A small robot rests on two wheels and a free steel ball under its nose. This part carries the ball's load into the circuit board above, and stops the robot from tipping when a child presses a control.

Datum: the floor under the ball's centre, y to the rear.

- Ball: 12 mm diameter, loaded with up to 38 N while it rolls.
- Board: underside 15.4 mm up, with 2.4 mm holes at (±9, 0) for 2.2 mm tapping screws from above.
- Ball cup below: top face 13.4 mm up, bore about 12.5 mm, screwed at the same two points.
- Wheels touch the floor at (±44, 54).
- Controls, pressed with up to 10 N: (28, 21.5), (25.7, 8.5) and (-27, 15).
- Room: x within ±33. Sensors begin 10 mm ahead of the ball.

In normal driving only the wheels and the ball may touch the floor. Quantity: 4,000 a year.

Two jobs meet here: a bearing for the ball and a prop under each side. Acetal slides well on steel, and one moulding does both.

A 2 mm plate lies flat on the board. Under it a 12.2 mm spigot enters the cup and centres it. The spigot ends in a dimple of 6.2 mm radius, so the ball, of 6 mm radius, bears near its crown and rolls freely. The plate's back is hollowed to leave about 1.7 mm above the dimple, close to the plate's own thickness.

Arms 4.4 mm wide reach to (±27, 6), where a skid stands 0.5 mm above the floor. The line from wheel to skid passes outside all three controls, by 2.1 mm at the tightest. The board backs each arm, so a press goes straight down the skid.

The skids taper from 7 to 5 mm with a round tip, to slide and to leave the mould. They are hollow with 1.5 mm walls, to avoid sink marks.

The model, in build123d:

```python
"""Caster seat. z = 0 is its top, against the board. The ball bears in the dimple of its spigot, and a hollow skid stands at the end of each arm."""

from build123d import *

TOP = (Align.CENTER, Align.CENTER, Align.MAX)
SIDES = (1, -1)  # left, right
TAPPING_HOLE = 2.4
BOSS_D = 4.8
TYRE_D = 44
AXLE_Z = TYRE_D / 2
MOTOR_H = 10
BOARD_T = 1.6
DECK = AXLE_Z - MOTOR_H / 2
BELLY = DECK - BOARD_T
BALL_D = 12
BALL_PLAY = 0.2
CASTER_SCREW = 9
SEAT_T = 2
SEAT_SPIGOT = 2.2
CUP_WALL = 1.5
SKID_AT, SKID_ROOT, SKID_TIP, SKID_CLEAR = (27, 6), 7, 5, 0.5  # under the keys; they touch the floor only while one is pressed
SKIDS = [(s * SKID_AT[0], SKID_AT[1]) for s in SIDES]


def caster_outline():
    with BuildSketch() as outline:
        Circle(BALL_D / 2 + BALL_PLAY + CUP_WALL)
        SlotCenterToCenter(2 * CASTER_SCREW, BOSS_D)
        for s, end in zip(SIDES, SKIDS):  # arms out to the skids
            SlotCenterPoint(((s * CASTER_SCREW + end[0]) / 2, end[1] / 2), end, BOSS_D - 0.4)
    return outline.sketch


def skid(wall=0):
    """A tapered leg with a round tip; with wall, its hollow."""
    root, tip = SKID_ROOT / 2 - wall, SKID_TIP / 2 - wall
    centre = SKID_CLEAR + SKID_TIP / 2 - BELLY
    with BuildPart() as leg:
        with BuildSketch(Plane.XZ):
            with BuildLine():
                Polyline((0, centre - tip), (0, 0), (root, 0), (tip, centre))
                RadiusArc((tip, centre), (0, centre - tip), tip)
            make_face()
        revolve(axis=Axis.Z)
    return leg.part


with BuildPart() as seat:
    extrude(caster_outline(), -SEAT_T)
    with Locations((0, 0, -SEAT_T)):
        Cylinder(BALL_D / 2 + BALL_PLAY / 2, SEAT_SPIGOT, align=TOP)
    chamfer(seat.edges().sort_by(Axis.Z)[0], 0.4)
    Cone(BALL_D / 2 - 2, BALL_D / 2 - 1.5, SEAT_T - 0.3, align=TOP, mode=Mode.SUBTRACT)
    with Locations((0, 0, BALL_D / 2 - BELLY - BALL_PLAY + 0.02)):
        Sphere(BALL_D / 2 + BALL_PLAY, mode=Mode.SUBTRACT)
    with Locations(*[(s * CASTER_SCREW, 0) for s in SIDES]):
        Hole(TAPPING_HOLE / 2)
    with Locations(*SKIDS):
        add(skid())
        add(skid(CUP_WALL), mode=Mode.SUBTRACT)

result = seat.part
```
